Design the bracket that holds a 12 kg fan filter unit down on a machine's roof. Each unit has four, so 8,000 are needed a year.

- Datum: an M8 thread in the unit's flat top face. The case's side wall is 16 mm outward of it, and the case's corner 33 mm along the wall.
- The roof lies 66 mm below the top face. It has two M6 threads 57 mm outward of the datum, 17.5 mm either side of it.
- Units stand side by side along the wall's direction, so the bracket may reach at most 68 mm from the datum that way.
- Load: a foam gasket under the case is squeezed from 6 to 4 mm. Where it lies on the roof it should push back with about 23,800 mm² × 0.0315 N/mm² = 750 N. Less the weight, each bracket holds down (750 − 118) / 4 = 158 N.
- Before mounting, the bracket must not swing far round its one bolt.
- Indoors, 0 to 40 °C, wiped with alcohol and water.

One bolt on top, two screws on the roof and a 66 mm step between them give a Z. At 8,000 a year a progressive die pays, so the bracket is stamped from 2 mm DC01 steel, tumbled and zinc plated. It is symmetrical about its middle, so one shape serves all four places.

The step is exactly 66 mm: once the foot is tight on the roof, the gasket is at its 4 mm. The web stands 9 mm off the case wall. If the bracket turns on its bolt, the web's edge meets the wall after about 18°.

The width of 50 mm leaves 4 mm of metal beside the foot's holes and stays 8 mm inside the case's corner. Holes of 9 mm for the M8 and 7 mm for the M6 screws take up errors in position.

Between the washers' edges the arms span 43 mm. With both ends clamped, 158 × 43 / 2 = 3,400 N mm acts on a section of 50 × 2² / 6 = 33 mm³. That is roughly 100 MPa, close enough to soft steel's yield that it is to be tested.

The model, in OpenSCAD:

```openscad
// Bracket.

$fn = 96;

BRACKET_T = 2;
BRACKET_W = 50;
BRACKET_R = 4;
BRACKET_HOLE = 9;
BRACKET_IN = -14; // from the bolt
BRACKET_WEB = 26;
BRACKET_OUT = 64;
BRACKET_STEP = 66; // the host's roof lies here, and squeezes its gasket by a third
FOOT_X = 57;
FOOT_PITCH = 35;
FOOT_HOLE = 7; // ISO 273 coarse clearance for the host's M6 screws

eps = 0.01;

top = BRACKET_T / 2;
low = BRACKET_T / 2 - BRACKET_STEP;

function arc(centre, r, start, end, steps = $fn / 4) =
    [for (i = [0 : steps])
        let (a = start + (end - start) * i / steps)
        centre + r * [cos(a), sin(a)]];

// Section of formed sheet; every fold's inside radius is one thickness
module section() {
    t = BRACKET_T;
    mid = 1.5 * t; // fold radius of the middle line
    upper = [BRACKET_WEB - mid, top - mid];
    lower = [BRACKET_WEB + mid, low + mid];

    polygon(concat(
        [[BRACKET_IN - eps, top + t / 2]],
        arc(upper, mid + t / 2, 90, 0),
        arc(lower, mid - t / 2, 180, 270),
        [[BRACKET_OUT + eps, low + t / 2], [BRACKET_OUT + eps, low - t / 2]],
        arc(lower, mid + t / 2, 270, 180),
        arc(upper, mid - t / 2, 0, 90),
        [[BRACKET_IN - eps, top - t / 2]]
    ));
}

// Outline from above, with rounded ends and the screw holes
module plan() {
    difference() {
        offset(r = BRACKET_R) offset(delta = -BRACKET_R)
            translate([BRACKET_IN, -BRACKET_W / 2])
                square([BRACKET_OUT - BRACKET_IN, BRACKET_W]);
        circle(d = BRACKET_HOLE);
        for (y = [-FOOT_PITCH / 2, FOOT_PITCH / 2])
            translate([FOOT_X, y])
                circle(d = FOOT_HOLE);
    }
}

module bracket() {
    intersection() {
        rotate([90, 0, 0])
            linear_extrude(BRACKET_W + 2 * eps, center = true)
                section();
        translate([0, 0, low - BRACKET_T])
            linear_extrude(BRACKET_STEP + 2 * BRACKET_T)
                plan();
    }
}

bracket();
```
